Each lamp of a UV-C tower stands in a quartz sleeve that passes up through a deck. This seat guides the sleeve there, steadies the top of the reflector and takes the cap that closes the lamp's upper end.

Datum: the reflector's axis and the deck's underside; +x is the front.

- Deck: 3 mm thick, with a 48.3 mm hole at x = 8 and holes for two M4 screws at x = −18, y = ±21.
- Reflector: bore 68 mm, ending 1.5 mm below the deck. It must be free to slide.
- Sleeve: 38 mm across, at x = 8, passing right through.
- Cap: M48 × 1.5, screwed on by hand from above. It presses on an O-ring of 38 × 2.5 mm around the sleeve, which must be slack once the cap is off.
- The seat is fitted from below, through a 68 mm wide window in the reflector.
- 1,920 a year; warm, under UV-C.

The seat has a collar below the deck and a neck above it. Their axes lie 8 mm apart, so it is turned from 6061 on two centres.

The collar is 67.7 mm across and 10 mm high. The reflector slides on 7.5 mm of it, between the reflector's end and the collar's 1 mm chamfer, with 0.3 mm of play, and the seat just passes the 68 mm window. Two M4 threads go through the collar's thick rear, so its screws are reached from above the deck.

The neck is threaded M48 × 1.5 and stands 15 mm above the collar: 3 mm in the deck and 12 mm above it for the cap. The bore is 39 mm, 0.5 mm clear of the quartz all round.

The O-ring lies in an open recess at the neck's end, 43.5 mm across and 2.15 mm deep. Radially there is 2.75 mm for the 2.5 mm cord, so the ring is slack. The cap closes the depth and squeezes it by 14%.

The part in CadQuery (millimetres):

```python
"""Upper seat. Its shoulder bears on the deck at z = 0, and its neck points to -z."""

import cadquery as cq

EDGE_BREAK = 1
LAMP_AHEAD = 8  # lamp and sleeve stand ahead of the reflector's axis, so that mirrored rays pass beside the lamp: 62% of the light leaves the window
SLEEVE_D = 38
SEAT_D = 67.7
SEAT_BORE = SLEEVE_D + 1
SEAT_SCREWS = [(-18, -21), (-18, 21)]
COLLAR_H = 10
NECK_D = 48
NECK_H = 15
NECK_GLAND = (SLEEVE_D + 5.5, 2.15)  # open: the O-ring is slack until the cap squeezes it by 14%


def seat_ring(height):
    """The collar: a spigot for the reflector, with the sleeve's bore ahead of its axis."""
    return (
        cq.Workplane("XY")
        .circle(SEAT_D / 2)
        .extrude(height)
        .faces(">Z")
        .edges()
        .chamfer(EDGE_BREAK)
        .faces(">Z")
        .workplane(origin=(LAMP_AHEAD, 0, height))
        .hole(SEAT_BORE)
    )


neck = (
    cq.Workplane("XY", origin=(LAMP_AHEAD, 0, 0))
    .circle(NECK_D / 2)  # M48 x 1.5
    .extrude(-NECK_H)
    .faces("<Z")
    .edges()
    .chamfer(EDGE_BREAK)
    .faces("<Z")
    .workplane(origin=(LAMP_AHEAD, 0, -NECK_H))
    .cboreHole(SEAT_BORE, *NECK_GLAND)
)

seat = (
    neck.union(seat_ring(COLLAR_H))
    .faces(">Z")
    .workplane(origin=(0, 0, COLLAR_H))
    .pushPoints(SEAT_SCREWS)
    .hole(4)
)

result = seat
```
